This bracket carries the folding coupling post of a caravan mover. It is fixed on a 5 mm stainless foot plate, whose top is the datum, and must stand between deck lips 84 mm apart. The hinge is an M12 bolt running fore and aft, 30 mm up. The post needs 58 mm between the bracket's inner faces, where it has friction flanges 38 mm across, and its round end comes down to 7.5 mm. It folds 80 degrees to each side. Three screw heads, 10.5 mm across, swing with it, 32.5 mm from the hinge along the post and standing out to 32 mm from its centreline. The coupling puts 2.9 kN down on the post and 1.8 kN along the bolt's axis, 95 mm above it. Rain and knocks; 1,500 a year.

Two ears joined by a base make a U, laser-cut and bent from 5 mm 304 stainless, which welds to the foot plate and needs no coating. It is 76 mm wide, so it passes the lips with 4 mm a side.

The bolt ties the ears together and each takes 900 N of the pull. The tilting moment and the nose weight put up to 4.2 kN down one ear. Where its bend meets the base, 27.5 mm below the bolt and 7.5 mm inside the ear, that makes 24.8 + 31.5 = 56.3 N m over 317 mm³, or 178 MPa. The steel yields at about 210, so the bend carries the full pull. In 4 mm sheet it would be 25.2 + 29.4 = 54.6 N m over 203 mm³, or 270 MPa, which is 60 too many. The thicker ears take 2 mm more of the hinge bolt, so the hinge's designer is asked for one 110 mm long instead of 100.

The inner bend radius of 5 mm ends 10 mm up, 1 mm below the friction flanges, so these lie flat. From 13 mm up the ears taper to an 18 mm radius round the 12.3 mm hole; square ears would be hit by the screw heads as the post folds. The coupling turns on the post, so a screw head can also point straight down. At 80 degrees the middle of its top is then 4.1 mm above the foot plate, too low for the 5 mm base, so a notch 26 mm wide and 7 mm deep in each open edge lets it by. The weld follows the notch, at most 3 mm high.

The part in CadQuery (millimetres):

```python
"""Tower bracket. A U with two tapering ears; z = 0 lies on the foot plate."""

import math
import cadquery as cq

DECK_Z = 166
HINGE_Z = 201
FOOT_T = 5
EAR_GAP, EAR_T, EAR_BEND_R, EAR_W, EAR_R, EAR_SHOULDER, HINGE_D = 58, 5, 5, 76, 18, 13, 12
NOTCH_W, NOTCH_DEPTH = 26, 7


def polar(radius, degrees, centre=(0, 0)):
    return centre[0] + radius * math.cos(math.radians(degrees)), centre[1] + radius * math.sin(math.radians(degrees))


def tangent(point, centre, radius, hand):
    """Where a line from the point touches the circle."""
    dx, dy = point[0] - centre[0], point[1] - centre[1]
    return polar(radius, math.degrees(math.atan2(dy, dx) + hand * math.acos(radius / math.hypot(dx, dy))), centre)


def bent_block(width, radius, z):
    """A tall block from z upwards, rounded along its two lower edges."""
    return (
        cq.Workplane("XY", origin=(0, 0, z))
        .box(width, 2 * EAR_W, EAR_HOLE_Z + 2 * EAR_R, centered=(True, True, False))
        .edges("|Y and <Z")
        .fillet(radius)
    )


EAR_HOLE_Z = HINGE_Z - DECK_Z - FOOT_T

touch = tangent((EAR_W / 2, EAR_SHOULDER), (0, EAR_HOLE_Z), EAR_R, 1)
outline = (
    cq.Workplane("YZ")
    .moveTo(*touch)
    .lineTo(EAR_W / 2, EAR_SHOULDER)
    .lineTo(EAR_W / 2, -1)
    .lineTo(-EAR_W / 2, -1)
    .lineTo(-EAR_W / 2, EAR_SHOULDER)
    .lineTo(-touch[0], touch[1])
    .threePointArc((0, EAR_HOLE_Z + EAR_R), touch)
    .close()
    .moveTo(0, EAR_HOLE_Z)
    .circle(HINGE_D / 2 + 0.15)
    .extrude(EAR_GAP, both=True)
)
# room in the base for a screw head that points down
notches = (
    cq.Workplane("XY")
    .pushPoints([(0, -EAR_W / 2), (0, EAR_W / 2)])
    .box(NOTCH_W, 2 * NOTCH_DEPTH, 3 * EAR_T)
)

bracket = (
    bent_block(EAR_GAP + 2 * EAR_T, EAR_BEND_R + EAR_T, 0)
    .cut(bent_block(EAR_GAP, EAR_BEND_R, EAR_T))
    .intersect(outline)
    .cut(notches)
)

result = bracket
```
